Each pin is a hinge in a gripper's toggle: it joins two links to the part between them and must keep the links on for life.
- The part between has a 4 mm bore, 10.5 mm long, and turns on the pin.
- The links are 1.5 mm thick with 3.2 mm holes. Their inner faces must stay 10.8 mm apart so that they don't bind.
- Up to 830 N passes from the middle part to the two links.
- Nothing may stand more than 8 mm from the pin's middle, where bracket screws can reach in.
- Greased at assembly and oiled in use, 10 million cycles.
- Volume: 24,000 a year.

A shoulder pin sets the links' spacing by itself: the journal is 10.8 mm long, and the links seat on its two shoulders. Cold heading from C45 wire makes such a shape quickly and without waste at 24,000 a year.

The journal needs a hard surface and the ends must stay soft enough to rivet. So only the middle is induction-hardened, then ground to 3.96 mm for a 0.04 mm running fit. It bears 830 / (4 x 10.5) = 20 MPa.

The ends are made 3.05 mm across, to enter the links' holes with 0.15 mm of play. Riveting swells them to the 3.2 mm drawn, which fills the holes, and forms heads 4.4 mm wide and 0.8 mm high over the links. That keeps the whole pin within 7.7 mm of its middle, where a circlip and its groove would need more length. Each end carries 415 N in shear, 52 MPa. Bending is highest at mid-length, about 240 MPa, in the hardened part.

The part in CadQuery (millimetres):

```python
"""Link pin. A shoulder pin with both ends riveted over."""

import cadquery as cq

RUN = 0.04  # play of a running fit, off the shaft
LINK_T = 1.5
PIN_D, PIN_END_D, PIN_L = 4, 3.2, 10.8
PIN_HEAD_D, PIN_HEAD_H, PIN_HEAD_R = 4.4, 0.8, 0.7

pin = (
    cq.Workplane("XY")
    .circle((PIN_D - RUN) / 2)
    .extrude(PIN_L / 2)
    .faces(">Z")
    .workplane()
    .circle(PIN_END_D / 2)
    .extrude(LINK_T)
    .faces(">Z")
    .workplane()
    .circle(PIN_HEAD_D / 2)
    .extrude(PIN_HEAD_H)
    .faces(">Z")
    .edges()
    .fillet(PIN_HEAD_R)
)

result = pin.mirror("XY", union=True)
```
